- First reduction in a micro servo: the motor's pinion drives this wheel, which turns a small pinion on the same axis.
- Datum: gear deck, z = 0.
- Motor pinion: 7 teeth, module 0.3, 20 degrees, shift +0.58, from z -0.15 to 0.85 mm, at 5.25 mm centres. Ratio 4:1.
- A fixed boss of 2.6 mm stands on this axis up to z 1.35 mm.
- The small pinion's tooth stubs, 2.34 mm across, run from z 1.35 to 2.35 mm and are pressed in from above.
- Another wheel passes over at z 2.8 mm.
- Room round the axis: 8.95 mm diameter.
- About 10 mN m at stall; 5,250 rpm unloaded; greased.
- Quantity: 60,000 a year.

The motor pinion is low and the pinion to be driven sits high, above a boss. The wheel has to bridge the two. It is 2.2 mm thick, from z 0.15 to 2.35 mm, although only its lowest 0.7 mm meshes.

A recess of 3.2 mm, 1.3 mm deep, lets it hang over the boss with 0.3 mm all round. Above the recess, 0.8 mm of 2.3 mm bore, below a 0.1 mm chamfer, remains to grip the stubs with 0.04 mm of interference.

The teeth carry only 10 / 4.2 = 2.4 N, so free-cutting brass is enough and machines fast. The wheel is turned, reamed and recessed from bar, then hobbed over its whole thickness in one pass.

It has 28 teeth with a shift of -0.58 to match the pinion. The tip diameter of 8.65 mm leaves 0.15 mm all round as the wheel is dropped in.

CAD program (CadQuery, mm):

```python
"""First wheel. Recessed underneath, where it hangs over its pin's boss. Origin: on its axis, at the wheel's underside, 0.15 mm above the gear deck."""

from math import acos, cos, pi, radians, sin, tan
import cadquery as cq


def stage(pinion_teeth, wheel_teeth, module, pressure_angle, shift, relief, backlash):
    """Pinion, wheel and centre distance. The shift works against undercut of the pinion, and the relief keeps a land on its tips."""
    pinion = (pinion_teeth, module, pressure_angle, shift, round(module * (pinion_teeth + 2 * (1 + shift - relief)), 2), 0.0)
    wheel = (wheel_teeth, module, pressure_angle, -shift, round(module * (wheel_teeth + 2 * (1 - shift)), 2), backlash)
    return pinion, wheel, module * (pinion_teeth + wheel_teeth) / 2


FAST_TEETH = {"module": 0.3, "pressure_angle": 20, "shift": 0.58, "relief": 0.14}  # they would be finer, but this is the smallest hob
_, FIRST_WHEEL, _ = stage(7, 28, **FAST_TEETH, backlash=0.03)
BREAK = 0.1
FIRST_FACE = 2.2
FAST_SEAT_D = 2.3
FIRST_RECESS_D = 3.2
FIRST_RECESS_L = 1.3


def tooth_plan(teeth):
    """Involute teeth with round roots, the first of them on +X."""
    count, module, pressure_angle, shift, tip_d, backlash = teeth
    alpha, pitch_r = radians(pressure_angle), module * count / 2
    base_r, root_r, tip_r = pitch_r * cos(alpha), pitch_r - module * (1.25 - shift), tip_d / 2
    thickness = module * (pi / 2 + 2 * shift * tan(alpha)) - backlash

    def half_angle(r):
        roll = acos(min(base_r / r, 1))
        return thickness / (2 * pitch_r) + tan(alpha) - alpha - tan(roll) + roll

    def at(r, angle):
        return r * cos(angle), r * sin(angle)

    radii = [base_r + (tip_r - base_r) * f for f in (0, 0.03, 0.12, 0.3, 0.6, 1)]
    land, foot, step = half_angle(tip_r), half_angle(base_r), 2 * pi / count
    plan = cq.Workplane("XY").moveTo(*at(base_r, -foot))
    for k in range(count):
        mid = k * step
        plan = (
            plan.spline([at(r, mid - half_angle(r)) for r in radii[1:]], includeCurrent=True)
            .threePointArc(at(tip_r, mid), at(tip_r, mid + land))
            .spline([at(r, mid + half_angle(r)) for r in radii[-2::-1]], includeCurrent=True)
            .threePointArc(at(root_r, mid + step / 2), at(base_r, mid + step - foot))
        )
    return plan.close()


def wheel(teeth, face, bore):
    return (
        tooth_plan(teeth)
        .extrude(face)
        .faces(">Z")
        .workplane(origin=(0, 0, face))
        .hole(bore)
        .edges(cq.selectors.NearestToPointSelector((0, 0, face)))
        .chamfer(BREAK)
    )


recess = cq.Workplane("XY").circle(FIRST_RECESS_D / 2).extrude(FIRST_RECESS_L)

result = wheel(FIRST_WHEEL, FIRST_FACE, FAST_SEAT_D).cut(recess)
```
